Design the end post of a drawer handle. The same post, turned over, must serve at both ends, which makes 240 a year.

Datum: the grip's end face and the front panel's outer face, at the grip's mid-height. The grip is 20 mm deep and 25 high, with its long edges rounded R7. Its centreline is 32.5 mm out from the panel, and its end has two M4 threads, 10 mm deep, 6 mm above and below centre. The panel, 2.7 mm thick with its stiffener, has a 6.6 mm hole 25 mm outboard of the grip's end, reached from behind.

A 300 N pull on the grip puts 150 N on each post. A 2.5 mm plastic cap is later bonded over the outer and front faces, and hides whatever is there. Toward the grip it ends in a half ellipse, whose tip is 5 mm outboard of the grip's end, so the front face beside the grip stays bare. Fingers pass between grip and panel beside the post, so no sharp edges. Laboratory air, some acid.

The post is 39 mm wide, 42.5 deep and 28 high, so its front is flush with the grip's. It is symmetrical about mid-height and therefore fits either end. It is milled from 6061 bar and powder coated.

Two 4.5 mm holes run sideways to the grip's threads. Counterbores of 8 mm from the outer side leave 12 mm under the heads, so M4 x 20 screws reach 8 mm into the grip. The cap hides them.

One M6 thread, 15 mm deep, faces the panel. The 150 N acts 25 mm from it and pries the post about its outer edge, 14 mm beyond the screw: 150 x 39 / 14 = 420 N, little for an M6.

The outer front corner has R26, which the cap follows. The corner by the fingers is rounded R12 and the upper and lower edges R2. The upright front edge against the grip is rounded R2 as well. Left square, 6.5 mm of it would lie bare at top and bottom, where the grip's R7 falls away, and R1 would leave a short sharp ridge where it meets the upper and lower edges. The round opens a groove 2 mm wide beside the grip's flat front, which bares the grip's own square end, so the grip's designer is asked to round the edges of both its ends R1.

CAD program (CadQuery, mm):

```python
"""Handle post."""

import cadquery as cq

CLEAR = {3: 3.4, 4: 4.5, 5: 5.5, 6: 6.6, 8: 9, 12: 13}
PITCH = {3: 0.5, 4: 0.7, 5: 0.8, 6: 1, 8: 1.25, 12: 1.75}
LONG_THREAD = 15
BAR_D = 20
POST_W = 39
POST_OUT = 42.5
POST_H = 28
POST_R = 26
POST_BLEND = 12
POST_EDGE = 2
POST_SCREW_X, BAR_SCREW_Z = 25, 6


def drill(plane, origin, points, d, depth):
    return cq.Workplane(plane, origin=origin).pushPoints(points).circle(d / 2).extrude(depth)


def tap_blind(plane, origin, points, m, depth):
    """A blind thread, drilled three pitches deeper."""
    thread = drill(plane, origin, points, m, depth)
    return thread.union(drill(plane, origin, points, m - PITCH[m], depth + 3 * PITCH[m]))


BAR_Y = BAR_D / 2 - POST_OUT
BAR_SCREW_GRIP = 12
POST_COUNTERBORE = 8

bar_screws = [(BAR_Y, z) for z in (-BAR_SCREW_Z, BAR_SCREW_Z)]

result = (
    cq.Workplane("XY", origin=(0, -POST_OUT, 0))
    .box(POST_W, POST_OUT, POST_H, centered=(False, False, True))
    .edges("|Z and <X and >Y")
    .fillet(POST_BLEND)
    .edges("|Z and >X and <Y")
    .fillet(POST_R)
    .edges("(>Z or <Z) or (|Z and <X and <Y)")  # upright, bare above and below the grip's flat front
    .fillet(POST_EDGE)
    .cut(drill("YZ", (0, 0, 0), bar_screws, CLEAR[4], POST_W))
    .cut(drill("YZ", (BAR_SCREW_GRIP, 0, 0), bar_screws, POST_COUNTERBORE, POST_W))
    .cut(tap_blind("XZ", (0, 0, 0), [(POST_SCREW_X, 0)], 6, LONG_THREAD))
)
```
